A work vest needs the front panel of a chest pouch for a radio of 65 x 110 x 15 mm weighing up to 0.4 kg. Measured up from the pouch's lower seam on the vest, its mouth is at 129 mm and the separate flap above is sewn on at 141 mm. Two cloth side gussets, 1 mm thick with 10 mm seam allowances turned inward, join it to the vest: they slope out at 45 degrees from the lower seam to a depth of 20 mm, then run straight up to the mouth. A 25 mm strap that buckles the flap down is sewn to the panel's face from 26 mm up. It is worn indoors all day, and 100 are needed a year.

The panel has to follow the gussets' profile and leave the radio easy to draw. I cut it flat from 1 mm woven nylon, which folds sharply and takes a seam anywhere, so it needs no tooling. A laser cuts it and melts the edges, because those at the mouth and the sides stay bare and would fray.

It is 78 mm wide. The gussets take 1 mm at each side, so 76 mm is left for a 65 mm radio. The radio settles some way up the 45 degree slope, where the pouch becomes deep enough, and its top then lies just below the mouth.

At the bottom a 10 mm foot turns under, so that the seam to the vest is hidden and the cut edge is inside. The foot is only 55 mm wide: 11.5 mm is taken off each side, which keeps it clear of the gussets' own turned-in allowances. Without that the corners would stack up too thick to sew neatly.

Two rows of stitches, 8 mm in from the panel's edges, hold the gussets. They run from just above the foot's fold up the slope and on to 1 mm below the mouth. If they held the slope only, they would end at about 20 mm, and the sides would gape from there to the mouth at 129 mm.

The part in OpenSCAD (millimetres):

```openscad
// Pouch panel. The origin is the middle of the foot's cut edge, 11 mm above the lower seam and 1 mm off the vest; X points down the vest and Z toward it.

$fn = 96;

CLOTH = 1;
ALLOWANCE = 10;
FOLD_R = 1;
CLIP_GAP = 1.5;
SEAM_W = 0.5;
SEAM_DEPTH = 0.25;  // a row of stitches draws the cloth in
POUCH_W = 78;
POUCH_V = [146, 287];
POUCH_MOUTH = 275;
POUCH_DEPTH = 20;
BEND_R = 6;
eps = 0.01;

// Straight lengths and [radius, angle] turns, from the foot to the mouth
course = [
    ALLOWANCE - FOLD_R * tan(135 / 2),
    [FOLD_R, 135],
    (POUCH_DEPTH - CLOTH) * sqrt(2) - FOLD_R * tan(135 / 2) - BEND_R * tan(45 / 2),
    [BEND_R, 45],
    POUCH_MOUTH - POUCH_V[0] - POUCH_DEPTH - BEND_R * tan(45 / 2)
];

function span(step) = is_list(step) ? step[0] * step[1] * PI / 180 : step;

// The length of the first n steps
function length(n) = n == 0 ? 0 : span(course[n - 1]) + length(n - 1);

function normal(way) = [-sin(way), cos(way)];

// The place [x, z] at s along the course
function spot(s, lift = 0, i = 0, at = [0, 0], way = 0) =
    let (
        step = course[i],
        last = i == len(course) - 1,
        run = last ? s : min(s, span(step)),
        turned = is_list(step) ? way - step[1] * run / span(step) : way,
        to = is_list(step)
            ? at + step[0] * (normal(turned) - normal(way))
            : at + run * [cos(way), sin(way)]
    )
    last || s - run <= 0
        ? to + lift * normal(turned)
        : spot(s - run, lift, i + 1, to, turned);

// The places from s0 to s1 where a strip bends
function stations(s0, s1) = [
    s0,
    for (i = [0 : len(course) - 1])
        if (is_list(course[i]))
            let (n = ceil(course[i][1] * $fn / 360))
            for (k = [0 : n])
                let (s = length(i) + span(course[i]) * k / n)
                if (s > s0 + 1e-6 && s < s1 - 1e-6) s,
    s1
];

// A strip from s0 to s1 that lies on the course
module band(s0, s1, w, y = 0, lift = 0, thick = CLOTH) {
    places = stations(s0, s1);
    translate([0, y, 0])
        rotate([90, 0, 0])
            linear_extrude(height = w, center = true)
                polygon(concat(
                    [for (s = places) spot(s, lift)],
                    [for (k = [len(places) - 1 : -1 : 0]) spot(places[k], lift + thick)]
                ));
}

module seam(s0, s1, w, y = 0) {
    band(s0, s1, w, y, CLOTH - SEAM_DEPTH, 2 * SEAM_DEPTH);
}

module pouch() {
    fold = length(2);
    end = length(len(course));
    half = POUCH_W / 2;
    clip = ALLOWANCE + CLIP_GAP;
    across = length(4) + 1;

    difference() {
        band(0, end, POUCH_W);

        // The foot is narrower than the panel
        for (way = [1, -1])
            band(-eps, fold, clip + eps, way * (half - (clip - eps) / 2), -eps, CLOTH + 2 * eps);

        seam(across, across + SEAM_W, POUCH_W - 4);

        // the side rows hold the gussets right up to the mouth
        for (way = [1, -1])
            seam(fold + 1, end - 1, SEAM_W, way * (half - 8));
    }
}

pouch();
```
